Forty a year are needed of this fixed axle, on which a plastic roller turns to support the lower run of a rubber track. The roller is acetal, 71 mm long, with a 10.2 mm bore. The axle stands between two aluminium frame plates whose inner faces are 72 mm apart; the plates are 3 and 2.5 mm thick, have 6.6 mm holes on the axle's line, and rely on it to keep their distance. If the vehicle rides up on a stone, one roller may carry 330 N at its middle. Mud and grit reach the running surface.

This axle is also a spacer, so its length is the plates' distance, 72 mm, and the roller keeps 0.5 mm of play at each end. The roller's bore sets the diameter at 10 mm with 0.2 mm to run in.

At mid-span 330 N gives 5.9 Nm, or 61 MPa in the solid section. That is far below what 7075-T6 stands, and the axle bends only 0.07 mm. Steel would be stronger than needed and would rust where the roller runs. The aluminium stays bare, so grit caught in the acetal will wear it in time, but a new axle is only a short length of bar.

Each end has an M6 thread 11 mm deep. A 12 mm screw through either plate fills 9 mm or more of it, and the tapped length lies where the bending is small. Bright bar already has the diameter: the lathe only faces, chamfers and taps it.

The part in FreeCAD (millimetres):

```python
"""End roller axle."""

import FreeCAD as App
import Part
from FreeCAD import Vector

Z = Vector(0, 0, 1)
PITCH = {3: 0.5, 4: 0.7, 5: 0.8, 6: 1, 8: 1.25, 12: 1.5, 16: 1.5}
END_IN, END_OUT = 139, 211  # faces between which the belts run
ROLLER_AXLE_D = 10
END_GAP = END_OUT - END_IN


def turn(d, length, edge=0.5):
    """A plain turned piece, with its outer corners chamfered."""
    piece = Part.makeCylinder(d / 2, length)
    rims = [e for e in piece.Edges if isinstance(e.Curve, Part.Circle)]
    return piece.makeChamfer(edge, rims)


def tapped_hole(d, depth, point, axis):
    """A tapped hole that goes from point along axis, with its core drilled deeper."""
    core, end = (d - PITCH[d]) / 2, depth + 2 * PITCH[d]
    thread = Part.makeCylinder(d / 2, depth, point, axis)
    drill = Part.makeCylinder(core, end - depth, point + axis * depth, axis)
    tip = Part.makeCone(core, 0, 0.6 * core, point + axis * end, axis)
    return thread.multiFuse([drill, tip])


def end_holes(piece, length, low, high):
    """Tapped holes (size, depth) in both ends of a turned piece."""
    piece = piece.cut(tapped_hole(*low, Vector(0, 0, 0), Z))
    return piece.cut(tapped_hole(*high, Vector(0, 0, length), -Z))


low = (6, 11)

axle = turn(ROLLER_AXLE_D, END_GAP)
result = end_holes(axle, END_GAP, low, low).removeSplitter()
Part.show(result)
```
